A robot's forearm links its roll drive to its wrist; the datum is where the wrist axis crosses the forearm's. The drive's face lies 540 mm behind, with eight M8 threads on 110 mm, a 78 mm pilot bore and a 6 mm dowel 55 mm above the axis, and a drum 118 mm across and 88 wide turns at the front between a reducer (63 mm body, six M4 on 71 mm, flange seat 60 mm to the left, seen from ahead) and an 80 by 100 by 10 bearing starting 52 mm to the right. Inside, a motor 60 mm square and 112 long lies crosswise 120 mm behind, fitted from the side, and eight thin lines arrive along the axis; an air plate, 76 by 64 mm, sits 170 mm behind and 69 above. Its four M4 screws stand 64 mm apart across and 54 along. A belt on the left joins motor and reducer. The motor's sliding plate has four M4 screws, 64 mm apart along and 90 in height, centred 135 behind, and its tension block has two, 26 apart in height, 200 behind; both lie on a face 55 mm to the left. A cable bar on the chamber's floor takes three M4 screws from below, 36 mm apart across and 268 behind. A 6 mm pin through the reducer's cheek, 47 mm above the datum, sets the wrist's zero, and a push-in cap closes its hole afterwards. The drive's face passes 258 N m of bending, oil mist must stay out, and ten are made a year.

A hollow body with a fork at one end and a neck at the other suits a sand casting at ten a year. I use A356 in temper T6, on two cores, with 1 degree of draft outside.

The fork's cheeks stand 92 mm apart, 2 mm clear of the drum on each side. Behind them is a chamber with 9 mm walls for the motor. Windows in both sides let the motor and its plugs in and also carry the core. The sides are milled flat at 128 mm, so that gasketed covers can close them.

The neck is 84 mm outside with a 60 mm bore for the lines. It leaves room for the M8 heads in front of the flange, and four ribs run between them. Without the ribs its section modulus is 43,000 mm³, so 258 N m gives 6 MPa. The flange's front face runs 75 mm deep from the parting. Without draft the pattern would tear the sand there, and with it the M8 heads would bear on a cast face that leans by 1 degree. So the face has 3 mm of stock at the parting and falls back 1.3 mm to each side, and eight seats 15 mm across are spot-faced down to the flange's 36 mm. The chamber blocks the way from the front, so the cutter reaches through the screws' 9 mm holes and cuts backwards.

The reducer's and bearing's seats are bored after casting. Two full inside corners behind the fork feed metal to the cheek on the reducer's side.

CAD program (FreeCAD, mm):

```python
"""Forearm."""

import math
import FreeCAD as App
import Part
from FreeCAD import Vector

FOREARM = 540  # rear flange to the wrist axis, J5
STOCK, DRAFT, BLEND = 3, 1, 4  # machining stock, draft and inside corners of the castings
SLOPE = math.tan(math.radians(DRAFT))
LEAD = 0.5
LOOSE_FIT = 0.16  # what comes off a spigot that the mill circles
DOWEL, DOWEL_L = 6, 16  # ISO 2338
HOUSING_PRESS = 0.02  # the wrist bearing's seat is M7
PITCH = {3: 0.5, 4: 0.7, 5: 0.8, 6: 1, 8: 1.25, 10: 1.5, 12: 1.75, 14: 2, 16: 2, 20: 1.5}  # M20 is a fine thread
TAP_DRILL = {3: 2.5, 4: 3.3, 5: 4.2, 6: 5, 8: 6.8, 10: 8.5, 12: 10.2, 14: 12, 16: 14, 20: 18.5}
CLEARANCE = {3: 3.4, 4: 4.5, 5: 5.5, 6: 6.6, 8: 9, 10: 11, 12: 13.5, 14: 15.5, 16: 18}
COUNTERBORE = {3: 6, 4: 7.5, 5: 10, 6: 11, 8: 15, 10: 18, 12: 20, 14: 24, 16: 26}
DRILL_POINT = 140
WAVE_OD, WAVE_PCD, WAVE_SCREWS, WAVE_SCREW, WAVE_BODY = 79, 71, 6, 4, 63  # strain wave reducer, housed unit 17
ZERO_PIN = 6
HEIGHT, WIDTH, BODY_L, FOREARM_WALL = 130, 128, 315, 9
FORK_GAP, CROTCH, CROTCH_CHAMFER, CROTCH_BLEND = 92, 68, 17, 8
NECK, NECK_BORE, NECK_RIB, NECK_RIB_W = 84, 60, 14, 120
FLANGE, FLANGE_T, FLANGE_PCD, FLANGE_PILOT, FLANGE_PILOT_H = 150, 36, 110, 78, 3
SIDE_X, RECESS_Y = 55, 74
WINDOWS = ((85, 170, 66), (222, 345, 76))  # from, to, height
FEED_CHAMFER, FEED_PAD_T = 25, 5  # inside: full corners, through which the mould feeds the belt side's cheek, and a pad through which it feeds the air pad
AIR_Y = 170
AIR_PLATE = (76, 64)
AIR_PAD_Z = 69
BAR_Y = 268
BAR_PITCH = 36
COVER_WALL = 13
COVER_INSET = 7
COVER_PITCH = 100
WRIST_SEAT_X = -60
SLIDE_Y = (88, 182)
SLIDE_W = 100
TENSION_Y = (191, 209)
TENSION_W = 40
WRIST_BEARING, WRIST_BEARING_X, CHEEK_BORE = (80, 100, 10), 52, 94  # 6816
WRIST_ZERO_R = 47
X, Y, Z = Vector(1, 0, 0), Vector(0, 1, 0), Vector(0, 0, 1)
XY = App.Placement()
XZ = App.Placement(Vector(), App.Rotation(X, Z, -Y, "ZXY"))
YZ = App.Placement(Vector(), App.Rotation(Y, Z, X, "ZXY"))


def polar(r, angle):
    return r * math.cos(math.radians(angle)), r * math.sin(math.radians(angle))


def bolts(pcd, count, start=0):
    return [polar(pcd / 2, start + 360 * k / count) for k in range(count)]


def grid(across, high):
    return [(a * across / 2, b * high / 2) for a, b in ((1, 1), (-1, 1), (-1, -1), (1, -1))]


def rect(u0, u1, v0, v1, r=0):
    return [(u0, v0, r), (u1, v0, r), (u1, v1, r), (u0, v1, r)]


def slot(u0, u1, r):
    return [(u1 + r, -r, r), (u1 + r, r, r), (u0 - r, r, r), (u0 - r, -r, r)]


def roundings(corners, z):
    """Start, middle and end of the arc at each corner (u, v, radius) of a closed outline; a half-round end is one arc."""
    points, arcs = [Vector(u, v, z) for u, v, r in corners], []
    for k, (point, corner) in enumerate(zip(points, corners)):
        r = corner[2]
        arc = (point, point, point)
        if r:
            a = (points[k - 1] - point).normalize()
            b = (points[(k + 1) % len(points)] - point).normalize()
            half = a.getAngle(b) / 2
            arc = (point + a * (r / math.tan(half)), point + (a + b).normalize() * (r / math.sin(half) - r), point + b * (r / math.tan(half)))
        if arcs and (arc[0] - arcs[-1][2]).Length < 1e-6:
            arcs[-1] = (arcs[-1][0], arc[0], arc[2])
        else:
            arcs.append(arc)
    return arcs


def outline(corners, z=0):
    """The wire of a closed outline with rounded corners."""
    arcs, edges = roundings(corners, z), []
    for (start, middle, end), following in zip(arcs, arcs[1:] + arcs[:1]):
        if (end - start).Length > 1e-6:
            edges.append(Part.Arc(start, middle, end).toShape())
        if (following[0] - end).Length > 1e-6:
            edges.append(Part.LineSegment(end, following[0]).toShape())
    return Part.Wire(edges)


def inset(corners, d):
    """The corners of a counterclockwise outline, moved inwards by d."""
    points, moved = [Vector(u, v, 0) for u, v, r in corners], []
    for k, (point, corner) in enumerate(zip(points, corners)):
        before = (point - points[k - 1]).normalize()
        after = (points[(k + 1) % len(points)] - point).normalize()
        m, n = Z.cross(before), Z.cross(after)
        p = point + (m + n) * (d / (1 + m.dot(n)))
        r = corner[2]
        if r:
            r += -d if before.cross(after).z > 0 else d
        moved.append((p.x, p.y, r))
    return moved


def prism(corners, plane, start, end, slope=0):
    """Extrudes an outline from one offset of a plane to another; with a slope it narrows on the way."""
    wire = outline(corners, start)
    if slope:
        block = Part.makeLoft([wire, outline(inset(corners, abs(end - start) * slope), end)], True, True)
    else:
        block = Part.Face(wire).extrude(Vector(0, 0, end - start))
    return block.transformed(plane.toMatrix())


def parted(corners, left, right):
    """A side outline, drafted both ways from the parting at x = 0."""
    return prism(corners, YZ, 0, left, SLOPE).fuse(prism(corners, YZ, 0, right, SLOPE))


def turned(profile, spot, out):
    """Revolves a profile of (radius, height) about a line through the spot; heights count along out."""
    points = [Vector(r, 0, h) for r, h in profile]
    solid = Part.Face(Part.makePolygon(points + points[:1])).revolve(Vector(), Z, 360)
    solid.Placement = App.Placement(Vector(*spot), App.Rotation(Z, out))
    return solid


def drilled(spots, out, d, depth):
    """Plain round holes; out points out of their mouths."""
    return [Part.makeCylinder(d / 2, depth, Vector(*spot), -out) for spot in spots]


def pointed(spots, out, d, depth, drill, drill_depth):
    """Blind holes that are tapped or reamed to a depth, with the drill's deeper end."""
    r, core = d / 2, drill / 2
    tip = core / math.tan(math.radians(DRILL_POINT / 2))
    profile = [(0, 0), (r, 0), (r, -depth), (core, -depth), (core, -drill_depth), (0, -drill_depth - tip)]
    return [turned(profile, spot, out) for spot in spots]


def bore(spot, out, d, depth):
    """A bore with a lead at its mouth."""
    return [turned([(0, 0), (d / 2 + LEAD, 0), (d / 2, -LEAD), (d / 2, -depth), (0, -depth)], spot, out)]


def level(spots, z):
    return [(u, v, z) for u, v in spots]


def sideways(spots, x, y=0, z=0):
    return [(x, y + u, z + v) for u, v in spots]


COVER_R = HEIGHT / 2 - COVER_INSET
COVER_SPOTS = ([((BODY_L - 3 * COVER_PITCH) / 2 + k * COVER_PITCH, side * COVER_R) for k in range(4) for side in (-1, 1)]
               + [polar(COVER_R, angle) for angle in (135, 180, 225)] + [(BODY_L + u, v) for u, v in (polar(COVER_R, angle) for angle in (-45, 0, 45))])
INSIDE_H = HEIGHT / 2 + 1 - FOREARM_WALL


def forearm_neck():
    r, rib = HEIGHT / 2 + 1, NECK_RIB / 2
    start, end = -BODY_L, -FOREARM + FLANGE_T
    neck = Part.makeCylinder(NECK / 2, start - end, Vector(0, BODY_L, 0), Y)
    wide = [(NECK_RIB_W / 2, -rib, 2), (NECK_RIB_W / 2, rib, 2), (0, rib + 2, 0), (-NECK_RIB_W / 2, rib, 2), (-NECK_RIB_W / 2, -rib, 2), (0, -rib - 2, 0)]
    high = [(rib, r - 0.8, 2), (0, r - 0.5, 0), (-rib, r - 0.8, 2), (-rib, 0.8 - r, 2), (0, 0.5 - r, 0), (rib, 0.8 - r, 2)]
    neck = neck.fuse([prism(wide, XZ, start, end), prism(high, XZ, start, end)]).removeSplitter()
    return neck.makeFillet(4, [e for e in neck.Edges if abs(math.hypot(e.CenterOfMass.x, e.CenterOfMass.z) - NECK / 2) < 0.01])


def forearm_back():
    """The neck and the flange, whose stock is drafted in front and behind."""
    front, end = FOREARM - FLANGE_T - STOCK, FOREARM + FLANGE_PILOT_H + STOCK
    # one half is blended where the neck meets the flange, and then mirrored at the parting
    half = forearm_neck().cut(prism(rect(-FLANGE, 0, BODY_L - 5, end + 5), XY, -FLANGE, FLANGE))
    wedge = [(0, front, 0), (FLANGE, front + FLANGE * SLOPE, 0), (FLANGE, end - FLANGE * SLOPE, 0), (0, end, 0)]
    half = half.fuse(prism(wedge, XY, -FLANGE, FLANGE)).removeSplitter()
    middles = [(e, e.valueAt((e.FirstParameter + e.LastParameter) / 2)) for e in half.Edges]
    half = half.makeFillet(BLEND / 2, [e for e, m in middles if abs(m.y - front) < STOCK and m.x > 0.01 and math.hypot(m.x, m.z) < FLANGE / 2 - 1])
    back = half.fuse(half.mirror(Vector(), X))
    return back.common(Part.makeCylinder(FLANGE / 2, end - BODY_L + 10, Vector(0, BODY_L - 5, 0), Y))


def forearm_outside():
    side, r = WIDTH / 2 + STOCK, HEIGHT / 2 + 1
    body = parted(slot(0, BODY_L, r), -side, side)
    pad = parted(rect(AIR_Y - AIR_PLATE[1] / 2 - 2, AIR_Y + AIR_PLATE[1] / 2 + 2, r - 5, AIR_PAD_Z + STOCK, 2), -AIR_PLATE[0] / 2 - 2, AIR_PLATE[0] / 2 + 2)
    return body.fuse(forearm_back()).fuse(pad).removeSplitter()


def forearm_room():
    """The core of the motor chamber and the neck, with its prints through the side windows."""
    inner, start = SIDE_X - FOREARM_WALL, CROTCH + FOREARM_WALL + 1
    side = [(start, FEED_CHAMFER - INSIDE_H, 4), (start + FEED_CHAMFER, -INSIDE_H, 4), (BODY_L + INSIDE_H, -INSIDE_H, INSIDE_H)]
    room = prism(side + [(y, -z, r) for y, z, r in side[::-1]], YZ, -inner, inner)
    room = room.makeFillet(3, [e for e in room.Edges if abs(abs(e.CenterOfMass.x) - inner) < 0.01])
    room = room.cut(prism(rect(AIR_Y - AIR_PLATE[1] / 2, AIR_Y + AIR_PLATE[1] / 2, INSIDE_H - FEED_PAD_T, HEIGHT / 2, 4), YZ, inner, AIR_PLATE[0] / 2 - 2))
    room = room.fuse(Part.makeCylinder(NECK_BORE / 2, FOREARM + 45 - BODY_L, Vector(0, BODY_L, 0), Y))
    for y0, y1, high in WINDOWS:
        room = room.fuse(parted(rect(y0 - 1, y1 + 1, -high / 2 - 1, high / 2 + 1, 8), -WIDTH / 2 - 30, WIDTH / 2 + 30))
    return room.removeSplitter()


def fork_room():
    """The core between the cheeks, with a print through each."""
    r, past = HEIGHT / 2, 25
    side = [(-r - past, -r - past, 0), (CROTCH + CROTCH_CHAMFER + past, -r - past, 0), (CROTCH + 1, CROTCH_CHAMFER - r + 1, CROTCH_BLEND + 4)]
    room = parted(side + [(y, -z, corner) for y, z, corner in side[::-1]], -FORK_GAP / 2, FORK_GAP / 2)
    room = room.makeFillet(CROTCH_BLEND, [e for e in room.Edges if abs(abs(e.CenterOfMass.x) - FORK_GAP / 2) < 0.01 and e.BoundBox.YMin > HEIGHT / 3])
    for way, d in ((-1, WAVE_BODY), (1, CHEEK_BORE)):
        room = room.fuse(Part.makeCone(d / 2 - STOCK + 1, d / 2 - STOCK - 1, WIDTH / 2 + 30, Vector(), X * way))
    return room.removeSplitter()


def forearm_casting():
    return forearm_outside().cut(forearm_room()).cut(fork_room())


SIDE_RECESS = [(RECESS_Y, COVER_WALL - HEIGHT / 2, 10), *slot(0, BODY_L, HEIGHT / 2 - COVER_WALL)[:2], (RECESS_Y, HEIGHT / 2 - COVER_WALL, 10)]
SIDES = (("Belt side", -1), ("Cable side", 1))
FLANGE_SPOTS = bolts(FLANGE_PCD, 8, 22.5)
BAR_SINK = [(0, 1.2), (1.12 * 4 + 1.2, 1.2), (CLEARANCE[4] / 2, CLEARANCE[4] / 2 - 1.12 * 4), (CLEARANCE[4] / 2, INSIDE_H - HEIGHT / 2), (0, INSIDE_H - HEIGHT / 2)]  # ISO 10642
FOREARM_WORK = {
    **{f"{name} face": [prism(rect(-HEIGHT / 2 - 2, BODY_L + HEIGHT / 2 + 2, -HEIGHT / 2 - 2, HEIGHT / 2 + 2), YZ, way * (WIDTH / 2 + STOCK), way * WIDTH / 2)] for name, way in SIDES},
    **{f"{name} recess": [prism(SIDE_RECESS, YZ, way * WIDTH / 2, way * SIDE_X)] for name, way in SIDES},
    **{f"{name} threads": pointed(sideways(COVER_SPOTS, way * WIDTH / 2), X * way, 3, 8, TAP_DRILL[3], 8 + 2.5 * PITCH[3]) for name, way in SIDES},
    "Reducer seat": drilled([(-WIDTH / 2, 0, 0)], -X, WAVE_OD + 1, WIDTH / 2 + WRIST_SEAT_X),
    "Reducer bore": bore((WRIST_SEAT_X, 0, 0), -X, WAVE_BODY, -WRIST_SEAT_X - FORK_GAP / 2),
    "Reducer threads": drilled(sideways(bolts(WAVE_PCD, WAVE_SCREWS), WRIST_SEAT_X), -X, WAVE_SCREW, -WRIST_SEAT_X - FORK_GAP / 2),
    "Slide threads": drilled(sideways(grid(64, SLIDE_W - 10), -SIDE_X, sum(SLIDE_Y) / 2), -X, 4, FOREARM_WALL),
    "Block threads": drilled(sideways(bolts(TENSION_W - 14, 2, 90), -SIDE_X, sum(TENSION_Y) / 2), -X, 4, FOREARM_WALL),
    "Zero hole": drilled([(-WIDTH / 2, 0, WRIST_ZERO_R)], -X, ZERO_PIN, (WIDTH - FORK_GAP) / 2),
    "Bearing seat": bore((WIDTH / 2, 0, 0), X, WRIST_BEARING[1] - HOUSING_PRESS, WIDTH / 2 - WRIST_BEARING_X),
    "Ring opening": drilled([(WRIST_BEARING_X, 0, 0)], X, CHEEK_BORE, WRIST_BEARING_X - FORK_GAP / 2),
    "Pilot face": drilled([(0, FOREARM + FLANGE_PILOT_H + STOCK, 0)], Y, FLANGE + 4, STOCK),
    "Flange screws": drilled([(u, FOREARM, v) for u, v in FLANGE_SPOTS], Y, CLEARANCE[8], FLANGE_T + STOCK),
    "Flange seats": drilled([(u, FOREARM - FLANGE_T - STOCK, v) for u, v in FLANGE_SPOTS], -Y, COUNTERBORE[8], STOCK),  # spot-faced backwards, through the screws' holes
    "Flange dowel": pointed([(0, FOREARM, FLANGE_PCD / 2)], Y, DOWEL, DOWEL_L / 2 + 1, DOWEL - 0.2, DOWEL_L / 2 + 2),
    "Air pad": [prism(rect(-AIR_PLATE[0] / 2 - 3, AIR_PLATE[0] / 2 + 3, AIR_Y - AIR_PLATE[1] / 2 - 3, AIR_Y + AIR_PLATE[1] / 2 + 3), XY, AIR_PAD_Z + STOCK, AIR_PAD_Z)],
    "Air window": [prism(rect(-AIR_PLATE[0] / 2 + 3, AIR_PLATE[0] / 2 - 3, AIR_Y - 12, AIR_Y + 12, 7), XY, AIR_PAD_Z, INSIDE_H - 1)],
    "Air threads": drilled(level([(u, AIR_Y + v) for u, v in grid(AIR_PLATE[0] - 12, AIR_PLATE[1] - 10)], AIR_PAD_Z), Z, 4, AIR_PAD_Z - INSIDE_H),
    "Bar screws": [turned(BAR_SINK, (k * BAR_PITCH, BAR_Y, -HEIGHT / 2), -Z) for k in (-1, 0, 1)],
}

forearm = forearm_casting()
# the flange's face round its pilot
ring = Part.makeCylinder(FLANGE, 10, Vector(0, FOREARM, 0), Y).cut(Part.makeCylinder((FLANGE_PILOT - LOOSE_FIT) / 2, 10, Vector(0, FOREARM, 0), Y))
forearm = forearm.cut(ring)
for cutters in FOREARM_WORK.values():
    for cutter in cutters:
        forearm = forearm.cut(cutter)

result = forearm.removeSplitter()
Part.show(result)
```
